The front casters of our mower swivel in ball bearings, and their stems must also slide up and down by 10 mm, so that a lifted mower notices it. Please design the sleeve between stem and bearings.

Datum is the underside of the lower bearing. Two bearings, 10 mm bore and 6 mm wide, start at 0 and 10 mm; their inner rings are 13.5 mm across. The stem is 7.96 mm in diameter. With the wheel on the ground, its 12 mm collar, chamfered to 11.2 mm at its face, pushes up on the sleeve at -1 mm, with up to 95 N. Lifted, a clip on the stem comes to rest on the sleeve at +17 mm. No grease, since grass dust would stick to it. Air must pass along the stem. 40,000 a year, two per mower.

Dry sliding on steel, with dust about, points to acetal. One sleeve through both bearings guides the stem over 18 mm, better than a short bush in each.

The outside is 10.08 mm, a light press in the 10 mm rings, so the sleeve turns with them. A flange 1 mm thick carries the collar. At 13 mm across it stays on the inner ring and doesn't rub on the bearing's seal. The 95 N spreads over about 33 mm², under 3 MPa.

The mould parts along the axis, which keeps the seat parallel for both bearings. Only the bore has draft: 8.2 mm at the top and 8.5 mm at the flange, so that it leaves its core pin. The play round the stem lets the air through as the stem rises and falls. On the ground the collar covers the bore, but then the stem is still and displaces no air. The upper end is tapered to enter the rings.

The model, in CadQuery:

```python
"""Stem bush. Turns with the inner rings and guides the stem over its whole length, dry; the play lets air pass as the stem slides.
Z = 0 is the underside of the flange, 1 mm below the underside of the lower bearing; TOWER_Z, BEARING_Z and BUSH_Z are heights above the ground."""

import math
import cadquery as cq

AXLE_D = 8
TOWER_Z = (91.5, 113.5)
BEARING_Z = (92.5, 102.5)
BEARING_BORE = 10
BUSH_Z, BUSH_FLANGE_D, BUSH_TIGHT, BUSH_BORE = (TOWER_Z[0], 109.5), 13, 0.08, AXLE_D + 0.2  # one acetal bush through both inner rings


def tan(degrees):
    return math.tan(math.radians(degrees))


def turned(*profile):
    """Points of radius and height, revolved about Z."""
    return cq.Workplane("XZ").polyline(profile).close().revolve(360, (0, 0), (0, 1))


def bush_bore():
    """The bore widens toward the flange, so that it leaves its core pin."""
    length, lead_in = BUSH_Z[1] - BUSH_Z[0], 0.3
    mouth = BUSH_BORE / 2 + length * tan(0.5)
    return turned((0, -1), (mouth + lead_in, -1), (mouth + lead_in, 0), (mouth, lead_in), (BUSH_BORE / 2, length), (0, length))


r, length, flange, lead_in = (BEARING_BORE + BUSH_TIGHT) / 2, BUSH_Z[1] - BUSH_Z[0], BEARING_Z[0] - BUSH_Z[0], 0.3
bush = turned(
    (0, 0), (BUSH_FLANGE_D / 2, 0), (BUSH_FLANGE_D / 2, flange), (r, flange), (r, length - 2 * lead_in), (r - lead_in, length), (0, length)
).cut(bush_bore())

result = bush
```
